Packages of up to 1.5 g lie in pockets 2 mm wide and 1.8 mm deep, and this part touches them, holding each by a vacuum of 60 kPa with a safety factor of four. It fits the lower end of a metal nozzle, a flat face 5.6 mm across, whose central hole is 2.0 mm in diameter for the first 1.8 mm and 2.3 mm from there to 2.4 mm. Static charge must drain through it to the nozzle, the landing force can reach 14 N, and worn ones are replaced on site. The yearly need is 600.

The part wears and touches delicate packages, so it is turned from acetal, ordered in a carbon-filled grade under 10⁶ ohm to drain the charge.

The needle is 1.8 mm across and 2.05 long, so it reaches the pocket's floor with 0.1 mm a side. Its bore is 0.75 mm and opens to a 1.2 mm mouth: 1.13 mm² × 0.06 MPa = 0.068 N, or 1.7 g at a safety factor of four. The rim left round the mouth is 0.3 mm wide, so 14 N presses it to 10 MPa.

Above the needle a 3.6 mm collar gives small pliers something to pull on, as the pressed shank can hold with some 50 N, too much for fingers. A 3.2 mm neck seats on the nozzle's face.

The 2.05 mm shank is a light press in the 2.0 mm hole. A 2.12 mm barb starts 1.85 mm up and springs into the wider part, so the tip stays in without glue and can be replaced.

CAD program (CadQuery, mm):

```python
"""Round tip."""

import cadquery as cq

LEAD, EDGE = 0.3, 0.15  # lead-in chamfer, edge break
TIP_SHANK_D = 2.05
TIP_SHANK_L = 2.3
TIP_BORE = 0.75
TIP_MOUTH = 1.2
TIP_BARB_Z = 1.85
TIP_BARB_D = 2.12
NEEDLE_NECK_D, NEEDLE_NECK_L, NEEDLE_COLLAR_D, NEEDLE_COLLAR_L, NEEDLE_D, NEEDLE_L = 3.2, 0.45, 3.6, 1.6, 1.8, 2.05


def half_section(*corners):
    """The half section of a round piece, from its corners as (diameter, z)."""
    return cq.Workplane("XZ").polyline([(d / 2, z) for d, z in corners]).close()


TIP_SHANK = [(TIP_BORE, TIP_SHANK_L), (TIP_SHANK_D - 2 * EDGE, TIP_SHANK_L), (TIP_BARB_D, TIP_SHANK_L - LEAD), (TIP_BARB_D, TIP_BARB_Z), (TIP_SHANK_D, TIP_BARB_Z), (TIP_SHANK_D, 0)]

collar = -NEEDLE_NECK_L - NEEDLE_COLLAR_L
end = collar - NEEDLE_L
tip = half_section(
    *TIP_SHANK,
    (NEEDLE_NECK_D, 0),
    (NEEDLE_NECK_D, -NEEDLE_NECK_L),
    (NEEDLE_COLLAR_D, -NEEDLE_NECK_L),
    (NEEDLE_COLLAR_D, collar),
    (NEEDLE_D, collar),
    (NEEDLE_D, end),
    (TIP_MOUTH, end),
    (TIP_BORE, end + (TIP_MOUTH - TIP_BORE) / 2),
).revolve(360, (0, 0, 0), (0, 1, 0))

result = tip
```
